A spring-loaded button releases each folding arm of a drone, and this part guides its stem. Take the top of the aluminium bridge that it sits in as zero. The bridge is 3.3 mm thick and has a 5.5 mm hole. The stainless stem is 4 mm across and slides 4.5 mm. The button's head, 8 mm wide, has its underside at +11 when free and +6.5 when pressed. A cross bar on the stem's lower end can rise to −7.8. Below the bridge a moving hook passes with a slot 6.5 mm wide. The spring (7 mm outside, 5.8 inside) stands round the stem, needs a seat and centring, and should be about 10 mm long with the button up. A thumb may press 9 N at the head's rim. Dust and vibration; greased at assembly. We need 900 a year.

A thumb at the rim tilts the stem with 9 N x 4 mm = 36 N mm. The 3.3 mm bridge alone would be a short bearing, so I make the guide 12.5 mm long, about three stem diameters, and the side force falls to about 3 N. It runs from −7.5, which leaves 0.3 mm over the raised bar, to +5, which leaves 1.5 mm under the pressed head.

I turn it from phosphor bronze, which runs well against stainless steel; seat, flange and reamed bore come from one set-up, so they are concentric. The body is 5.53 mm, a light press in the 5.5 mm hole, and passes the hook's slot with about 0.5 mm a side. The 4.1 mm bore gives the stem 0.1 mm of play.

An 8 x 0.8 mm flange rests on the bridge and seats the spring, which is then 10.2 mm long. The body above the flange centres the spring from inside. Both ends have a 0.2 mm chamfer; the lower one leads the guide into its hole.

CAD program (CadQuery, mm):

```python
"""Button guide. Pressed into the bridge. It guides the button's stem, and seats and centres the spring. The top of the bridge, zero in the brief, is at Z = 15.5 (FORK_TOP) here."""

import cadquery as cq

LEAD_IN = 0.4
FORK_TOP = 15.5
GUIDE_D, GUIDE_BORE, GUIDE_Z, GUIDE_FLANGE, GUIDE_PRESS = 5.5, 4.1, (8, 20.5), (8, 0.8), 0.03

low, high = GUIDE_Z
flange_d, flange_t = GUIDE_FLANGE

flange = cq.Workplane("XY", origin=(0, 0, FORK_TOP)).circle(flange_d / 2).extrude(flange_t)

guide = (
    cq.Workplane("XY", origin=(0, 0, low))
    .circle((GUIDE_D + GUIDE_PRESS) / 2)
    .extrude(high - low)
    .edges("%CIRCLE")
    .chamfer(LEAD_IN / 2)
    .union(flange)
    .faces(">Z")
    .workplane(origin=(0, 0, high))
    .hole(GUIDE_BORE)
)

result = guide
```
